Please design the near jaw of a cardboard toy gripper. The far jaw is its mirror image and is ordered separately.

Datum: the jaw's pivot axis at mid-height of the forearm; x forward along the gripping face, y outward, z up. The gripper's middle plane is 14.5 mm inward of the pivot.

The forearm is 36 mm high and ends 20 mm ahead of the pivot. Two 5 mm posts, one in its top and one in its bottom, carry the jaw on the outside. A link on top drives the jaw by a 5 mm post at (12, 26). The jaw swings from 39° outward to about 1° inward, where the two jaws must meet.

It holds round cups and sponges, 40 to 60 mm wide and 20 g in weight, which must not squeeze out forward. At a friction of 0.3 each face presses with about 0.33 N. A child folds it without glue. 20,000 a year.

Light loads and a tall grip call for a hollow jaw. Top plate, pad and bottom plate are one run of 1.5 mm card, wrapped round the forearm with 0.25 mm of play above and below. The flutes run from pivot to tip. A steel-rule die cuts and creases the blank in one stroke.

The pad runs from x = 36 to about 63, clear of the forearm's end, and is 39.5 mm high over its folds, so a tilted cup still meets a flat face. With the lip under the bottom plate the jaw is 41.1 mm high. When the jaws close on a wide cup, the pads stand like a wedge and push it forward. The outer wall therefore runs 3 mm past the pad as a claw, which catches the cup's front. The two claws meet first when the jaws shut empty.

The outer wall folds down from the top plate, and a tab of the bottom plate locks it. An 18 mm hole in the bottom plate lets a finger steady it meanwhile. The link's post sits in a rounded lug of the top plate. The wall's outward edge ends in two lobes.

The model, in FreeCAD:

```python
"""Near jaw. Top plate, pad and bottom plate in one run; the outer wall folds down, locks on the bottom plate's tab and ends in the claw."""

import FreeCAD as App
import Part
from FreeCAD import Vector
from math import cos, radians, sin, sqrt, tan

T = 1.5
CREASE_R = T  # inside radius of every fold
FOLD = CREASE_R + T  # from a fold's outer corner to where the flat begins
PLAY = 0.25  # between plies that move on each other
LAP = 0.1  # round a tab in its slot, and under a lip
LIP = 9
LOCK_W, LOCK_L, CATCH, NECK_PLAY = 14, 3.5, 2, 0.5  # a lock's slot and head; each ear lies 2 over the slot's end
PIVOT_D = 5.3
FORE_H = 36
JAW_H = FORE_H + 2 * (PLAY + T)
JAW_ROOT_R, JAW_PIN, JAW_LUG_R = 12, (12, 26), 9
PAD_Y, PAD_FROM, JAW_TIP, JAW_RAKE = -10, 36, 65, 18.5
CLAW = 3  # the outer wall runs on past the pad, and keeps a cup or a ball from slipping out forward
JAW_THROAT, JAW_HEEL = [(9, -11.5), (19, -3), (32, -2)], (17, 24)
LOBE_W, LOBE_L, LOBE_AT = 10.5, 8, 8.5
JAW_FINGER_HOLE, JAW_FINGER_D = (41, 9), 18  # a finger steadies the bottom plate while its tab is locked


def turned(point, angle, origin=(0, 0)):
    """A point of a plane, turned about zero and then moved to origin."""
    c, s = cos(radians(angle)), sin(radians(angle))
    return origin[0] + point[0] * c - point[1] * s, origin[1] + point[0] * s + point[1] * c


def outline(corners, depth):
    """A panel through its corners, extruded by the vector depth."""
    return Part.Face(Part.makePolygon([*corners, corners[0]])).extrude(depth)


def bar(start, end, r, depth):
    """Two rounds, joined by their tangents and extruded by the vector depth."""
    way = (end - start).normalize() * r
    side = depth.cross(way).normalize() * r
    edges = [
        Part.Arc(start + side, start - way, start - side).toShape(),
        Part.makeLine(start - side, end - side),
        Part.Arc(end - side, end + way, end + side).toShape(),
        Part.makeLine(end + side, start + side),
    ]
    return Part.Face(Part.Wire(edges)).extrude(depth)


def lock_tab(width, through):
    """The corners of a tab along +y for a slot of that width in a fold. The slot takes two plies, so the ears are
    folded back to pass it, and opened out again behind it."""
    neck, ear, shoulder = width / 2 - CATCH, width / 2 + CATCH, through + NECK_PLAY
    half = [(neck, 0), (neck, shoulder), (ear, shoulder), (ear, shoulder + LOCK_L / 2), (width / 2, shoulder + LOCK_L)]
    return half + [(-x, y) for x, y in half[::-1]]


def holes(diameter, *places):
    return [Part.makeCylinder(diameter / 2, T, Vector(*place)) for place in places]


def crease(start, end, one, other):
    """A square fold along the outer corner from start to end; one and other point along its two panels."""
    def at(a, b):
        return start + one * a + other * b

    outer_mid, inner_mid = FOLD - FOLD / sqrt(2), FOLD - CREASE_R / sqrt(2)
    edges = [
        Part.Arc(at(0, FOLD), at(outer_mid, outer_mid), at(FOLD, 0)).toShape(),
        Part.makeLine(at(FOLD, 0), at(FOLD, T)),
        Part.Arc(at(FOLD, T), at(inner_mid, inner_mid), at(T, FOLD)).toShape(),
        Part.makeLine(at(T, FOLD), at(0, FOLD)),
    ]
    return Part.Face(Part.Wire(edges)).extrude(end - start)


def lock_slot(middle, width, wall, lip):
    """Opens the fold between a wall and its lip for a lock tab."""
    side = wall.cross(lip) * (width / 2 + LAP)
    up, across = wall * (FOLD + 2 * LAP), lip * FOLD
    start = middle - side
    return outline([start, start + up, start + up + across, start + across], side * 2)


BACK = Vector(0, 1, 0)
UP = Vector(0, 0, 1)
DOWN = Vector(0, 0, -1)

z = JAW_H / 2
lip_z = -z - LAP - T
wall_l = (JAW_PIN[1] - PAD_Y) / cos(radians(JAW_RAKE))
corner = FOLD / tan(radians(90 - JAW_RAKE) / 2)  # from the tip to where the two folds end
pad_to = JAW_TIP - corner * T / FOLD - PLAY  # the pad ends behind the outer wall


def on_wall(along, inward=0, height=0):
    return Vector(*turned((along, inward), 90 + JAW_RAKE, (JAW_TIP, PAD_Y)), height)


inward = Vector(*turned((0, 1), 90 + JAW_RAKE), 0)
pad_end, wall_end = on_wall(corner, FOLD), on_wall(wall_l, FOLD)
plate = [
    Vector(0, 0, 0),
    Vector(*turned((JAW_ROOT_R, 0), -90)),
    *[Vector(*point) for point in JAW_THROAT],
    Vector(PAD_FROM, PAD_Y + FOLD, 0),
    pad_end,
    wall_end,
    Vector(*JAW_HEEL),
    Vector(*turned((JAW_ROOT_R, 0), 135)),
]
blank = outline(plate, UP * T).fuse(Part.makeCylinder(JAW_ROOT_R, T))

top = blank.fuse(bar(Vector(0, 0, 0), Vector(*JAW_PIN), JAW_LUG_R, UP * T))
top = top.cut(holes(PIVOT_D, (0, 0), JAW_PIN)).translated(UP * (z - T))

# Pad
panels = [
    crease(Vector(PAD_FROM, PAD_Y, side * z), Vector(pad_end.x, PAD_Y, side * z), BACK, Vector(0, 0, -side))
    for side in (1, -1)
]
panels.append(Part.makeBox(pad_to - PAD_FROM, T, 2 * (z - FOLD), Vector(PAD_FROM, PAD_Y, FOLD - z)))

# Outer wall with its two lobes, and the lip
panels.append(crease(on_wall(corner, 0, z), on_wall(wall_l, 0, z), inward, DOWN))
panels.append(outline([
    on_wall(-CLAW, 0, lip_z + FOLD),
    on_wall(wall_l, 0, lip_z + FOLD),
    on_wall(wall_l, 0, z - FOLD),
    on_wall(-CLAW, 0, z - FOLD),
], inward * T))
for height in (-LOBE_AT, LOBE_AT):
    lobe_from = on_wall(wall_l - LOBE_W, 0, height)
    lobe_to = on_wall(wall_l + LOBE_L - LOBE_W / 2, 0, height)
    panels.append(bar(lobe_from, lobe_to, LOBE_W / 2, inward * T))
panels.append(crease(on_wall(corner, 0, lip_z), on_wall(wall_l, 0, lip_z), inward, UP))
panels.append(outline([
    on_wall(corner, FOLD, lip_z),
    on_wall(wall_l, FOLD, lip_z),
    on_wall(wall_l - FOLD, LIP, lip_z),
    on_wall(corner + FOLD, LIP, lip_z),
], UP * T))
middle = (corner + wall_l) / 2
jaw = top.multiFuse(panels).cut(lock_slot(on_wall(middle, 0, lip_z), LOCK_W, UP, inward))

# Bottom plate
tab = outline([on_wall(middle + x, FOLD - y) for x, y in lock_tab(LOCK_W, FOLD)], UP * T)
bottom = blank.fuse(tab).cut(holes(JAW_FINGER_D, JAW_FINGER_HOLE) + holes(PIVOT_D, (0, 0)))
jaw = jaw.fuse(bottom.translated(DOWN * z))

result = jaw.removeSplitter()
Part.show(result)
```
